Design the right-hand upright of a folding treadmill. Heights are from the floor, and fore-and-aft positions from the upright's lower axis.

- It stands on a bracket at 57.5 mm, 62 x 25.4 mm.
- At the top it carries a 32 mm round handrail, whose axis crosses at 1,157 mm, 35 mm rearward, rising 11 degrees forward. The rail's lower end, coped 25.2 mm wide, meets its rear face at 917.
- The deck turns on a 16 mm sleeve at 265, across the machine.
- A brake knob's housing sits on the outer face, centred 100 mm below the rail's axis, with wings 50.4 mm apart and one 4.2 mm tapping screw from the front. Its 4 mm cable enters 7.3 mm forward of and 21 mm below that centre, and leaves inward at 110 through a grommet for a 10 mm hole.
- Two covers at the rail joint are screwed together through the upright, 40 mm below the rail's axis, by an 11 mm boss.

A user may push the rail fore and aft with 150 N. 20,000 a year.

This is a cable duct as well as a post, so a closed tube suits it: S235, 50 x 25 x 1.5 mm, which fits between the housing's wings and into the rail's cope. The long side lies fore and aft, against the push. 150 N at the rail gives 165 N m at the foot and 62 MPa; the rail moves about 5 mm.

One bend of 11 degrees brings the top back to the rail and square to it. Its radius of 300 mm is six times the tube's depth, which keeps the thin walls from buckling. The top is coped to the rail's 32 mm for a weld all round.

The pivot hole is 16.5 mm, right through, on the middle of the wide faces where bending stress is least. The other holes are 12 mm for the cover boss and the cable's entry, 10 for the grommet and 3.3 for the tapping screw. The tube is sawn, bent, drilled, welded and powder coated.

CAD program (FreeCAD, mm):

```python
"""Right upright."""

import FreeCAD as App
import Part
from FreeCAD import Vector
from math import cos, radians, sin, tan

Y = Vector(0, 1, 0)
WALL, TUBE_R = 1.5, 3  # steel tube: wall and outer corner radius
BASE_H = 40
PAD_H = 15
SADDLE_T = 2.5
SADDLE_TOP = PAD_H + BASE_H + SADDLE_T
POST_W, POST_T, KNEE_Z, KNEE_R, LEAN, POST_TOP = 50, 25, 978, 300, 11, 182
POST_END = 11.5  # the coped end, below the rail's axis
TOP = App.Placement(Vector(0, 0, KNEE_Z), App.Rotation(Y, -LEAN)) * App.Placement(
    Vector(0, 0, POST_TOP), App.Rotation()
)
RAIL_D = 32
COVER_BOSS = -40
PIVOT_Z = 265
SLEEVE_D = 16
CABLE_Z, GROMMET_HOLE = 110, 10  # where the cables leave the uprights
CONTROL = TOP * App.Placement(
    Vector(0, -POST_T / 2, -100), App.Rotation(Vector(1, 0, 0), 90)
)
DRUM_D = 13.4
WIRE_D = 1.2
WIND_R = (DRUM_D + WIRE_D) / 2
SHEATH_HOLE = -21


def point(place, *at):
    return place.multVec(Vector(*at))


def bar(w, h, r):
    """A solid bar with rounded corners along the path of the post."""
    core = Part.makePlane(w - 2 * r, h - 2 * r, Vector(r - w / 2, r - h / 2, SADDLE_TOP))
    section = core.makeOffset2D(r)
    rise = Vector(0, 0, KNEE_Z - BEND - SADDLE_TOP)
    bend_section = section.translated(rise)
    lower = section.extrude(rise)
    knee = bend_section.revolve(bend_center, -Y, LEAN)
    upper = bend_section.rotated(bend_center, -Y, LEAN).extrude(post_end - bend_end)
    return lower.multiFuse([knee, upper]).removeSplitter()


ALONG_RAIL = Vector(cos(radians(LEAN)), 0, sin(radians(LEAN)))
BEND = KNEE_R * tan(radians(LEAN / 2))  # from the knee to where the bend starts and ends

bend_center = Vector(-KNEE_R, 0, KNEE_Z - BEND)
bend_end = point(TOP, 0, 0, BEND - POST_TOP)
post_end = point(TOP, 0, 0, -POST_END)

post = bar(POST_W, POST_T, TUBE_R).cut(
    bar(POST_W - 2 * WALL, POST_T - 2 * WALL, TUBE_R - WALL)
)

# holes: entry, direction, diameter, depth
face, through = POST_T / 2, POST_T + 6
holes = [
    (Vector(0, face, PIVOT_Z), -Y, SLEEVE_D + 0.5, through),
    (point(TOP, 0, face, COVER_BOSS), -Y, 12, through),
    (Vector(0, face, CABLE_Z), -Y, GROMMET_HOLE, 6),
    (point(CONTROL, WIND_R, SHEATH_HOLE, 0), Y, 12, 7),
    (point(CONTROL, POST_W / 2, 0, -face), -ALONG_RAIL, 3.3, 5),
]
for at, along, d, depth in holes:
    post = post.cut(Part.makeCylinder(d / 2, depth, at, along))

rail = Part.makeCylinder(RAIL_D / 2, 2 * POST_W, point(TOP, -POST_W, 0, 0), ALONG_RAIL)

result = post.cut(rail).removeSplitter()
Part.show(result)
```
